- Keeps dirt and knocks off a motor's cable connectors until the machine builder plugs in.
- Each connector ends in an M23 x 1 outer thread, with at least 18.7 mm of it free above a wider body.
- Two connectors of different height stand 29.2 apart; the cap must stay within 14.5 mm of its own connector's axis.
- Pushed on and pulled off by hand, without turning. It must not drop off in transit or mark the thread.
- Dry transport, down to -25 °C.
- Both connectors take the same cap: 40,000 a year.

LDPE is soft enough to stretch over a thread and stays tough in the cold, and injection moulding suits a plain cup in this number.

The bore starts at 23.8 mm and tapers by 1° a side, so it never touches the 23 mm thread. Only one ring does, 11 mm up, with a crest of 22.7 mm. It stretches by 1.3% over the thread's crests and holds there without turning. The mould's core strips out of the same ring with about 3% of stretch, so it need not collapse. But the ring can stretch only once the skirt is out of the steel round it: the core first moves forward with the cap by the skirt's 15 mm, and then the cap is pushed off it.

Inside, the cap is 18.2 mm deep and stops just short of the connector's body. A crown 27.2 mm across and 4.5 mm high overhangs the skirt and gives the fingers an edge to pull. The mould parts under this crown, and the gate sits on top, inside a shallow ring groove 3 mm across.

The part in CadQuery (millimetres):

```python
"""Socket cap. Its ring stretches over the crests of the M23 thread."""

import math
import cadquery as cq

LEAD_IN = 0.5  # height of the flare at the bore's mouth
RING_EDGE = 0.3
SOCKET_D = 23
CAP_D, CAP_H, CAP_CROWN_H, CAP_SKIRT_D, CAP_TOP, CAP_BORE, CAP_DRAFT, CAP_R = 27.2, 19.5, 4.5, 26.4, 1.3, 23.8, 0.6, 0.6
DIMPLE_D, DIMPLE_DEEP = 3, 0.25
CAP_CORE_DRAFT = 1
GRIP_L = 2
CAP_GRIP = 0.3
CAP_GRIP_UP = 11


def slope(degrees):
    return math.tan(math.radians(degrees))


def half_section(points):
    """A closed outline of (radius, z), to be revolved about z."""
    return cq.Workplane("XZ").polyline(points).close()


def grip_ring(bore, draft, crest, up):
    """Three corners of a ring that stands in from a cap's tapering bore."""
    below, above = [(bore / 2 - z * slope(draft), z) for z in (up - GRIP_L / 2, up + GRIP_L / 2)]
    return [below, (crest / 2, up), above]


def cap_room():
    deep, ring = CAP_H - CAP_TOP, grip_ring(CAP_BORE, CAP_CORE_DRAFT, SOCKET_D - CAP_GRIP, CAP_GRIP_UP)
    return (
        half_section([(0, 0), (CAP_BORE / 2 + RING_EDGE, 0), (CAP_BORE / 2, LEAD_IN), *ring,
                      (CAP_BORE / 2 - deep * slope(CAP_CORE_DRAFT), deep), (0, deep)])
        .revolve(360, (0, 0, 0), (0, 1, 0))
        .faces(">Z").edges().fillet(CAP_R)
    )


skirt, lean = CAP_H - CAP_CROWN_H, slope(CAP_DRAFT)
cap = (
    half_section([(0, 0), (CAP_SKIRT_D / 2 - skirt * lean, 0), (CAP_SKIRT_D / 2, skirt), (CAP_D / 2, skirt), (CAP_D / 2 - CAP_CROWN_H * lean, CAP_H),
                  (DIMPLE_D / 2, CAP_H), (DIMPLE_D / 2 - 0.4, CAP_H - DIMPLE_DEEP), (DIMPLE_D / 4, CAP_H), (0, CAP_H)])
    .revolve(360, (0, 0, 0), (0, 1, 0))
    .faces(">Z").edges(cq.selectors.RadiusNthSelector(-1)).fillet(CAP_R)
    .cut(cap_room())
)

result = cap
```
